A packaging machine's control box, about 15 kg with its gear, stands on top of a welded sheet column. This part closes the column there and carries the box. One a machine, 300 a year.

Requirements, from the front left corner, x to the right and y to the rear:

1. Cover the column's top, 431 × 158 mm, and join its 8 mm front frame and 2 mm back.
2. Take the box's M6 screws, put in from above, at (63, 28), (63, 133), (407, 28), (213, 139) and (363, 139). There is no access for nuts.
3. Let cable glands hang through from the box. M12 glands, 17.3 mm across corners: (202, 88), (226, 88), (250, 88), (21, 99), (21, 123). M20 conduit glands, 31.2 mm across corners: (297, 88), (409, 126).

Dry indoor air; painted with the column.

With no room for nuts, the plate itself must hold the screws. 6 mm of S235 gives an M6 screw six full threads, and it welds to the column without trouble. For a 15 kg box that is ample stiffness, so the part stays flat, with no folds or ribs.

It is laser-cut in one pass, openings included, and then only the five holes are tapped. Four of the glands lie in one row, so they share a window of 202 × 38 mm. The two at the left share a slot 24 mm wide. The conduit gland at the right has its own 34 mm hole, 1.4 mm clear of its corners.

CAD program (OpenSCAD, mm):

```openscad
// Column shelf, where it lies in the machine: x from the base's left face, y from the centre line, z from the floor.
// Its front left corner is at (257, 177), and its underside at z = 1044.

$fn = 96;

BASE_HALF = 335;
WALL_BACK = 177;
WALL_RIGHT = 257;
COLUMN_RIGHT = 690;
BOX_BOTTOM = 1050;

SKIN = 2;
SHELF_UNDER = BOX_BOTTOM - 6;
BOX_SCREWS = [[320, 205], [320, 310], [664, 205]];  // the other two screws also hold the gear plate, which stands in the box
GEAR_PLATE_Y = 240;
GEAR_PLATE_X = [440, 650];
GEAR_PLATE_SCREWS = [for (x = [470, 620]) [x, GEAR_PLATE_Y + 76]];
TERMINAL_ENTRY = 25;
GLANDS_Y = GEAR_PLATE_Y + TERMINAL_ENTRY;  // the row of four glands hangs from the gear plate's foot
MAINS_CONDUIT_GLAND = [666, 303];
PROBES_Y = 288;
PROBE_GLANDS = [for (side = [-1, 1]) [278, PROBES_Y + side * 12]];

module oblong(u0, u1, v0, v1, radius) {
    offset(r = radius)
        translate([u0 + radius, v0 + radius])
            square([u1 - u0 - 2 * radius, v1 - v0 - 2 * radius]);
}

module holes(diameter, places) {
    for (p = places)
        translate(p)
            circle(d = diameter);
}

// A slot with round ends, from centre to centre.
module slot(width, ends) {
    hull()
        holes(width, ends);
}

module gland_window() {
    oblong(GEAR_PLATE_X[0] + 4, GEAR_PLATE_X[1] - 4, GLANDS_Y - 19, GLANDS_Y + 19, 6);
}

module shelf() {
    translate([0, 0, SHELF_UNDER])
        linear_extrude(height = BOX_BOTTOM - SHELF_UNDER)
            difference() {
                translate([WALL_RIGHT, WALL_BACK])
                    square([COLUMN_RIGHT - SKIN - WALL_RIGHT, BASE_HALF - WALL_BACK]);
                holes(6, concat(BOX_SCREWS, GEAR_PLATE_SCREWS));
                gland_window();
                slot(24, PROBE_GLANDS);
                holes(34, [MAINS_CONDUIT_GLAND]);
            }
}

shelf();
```
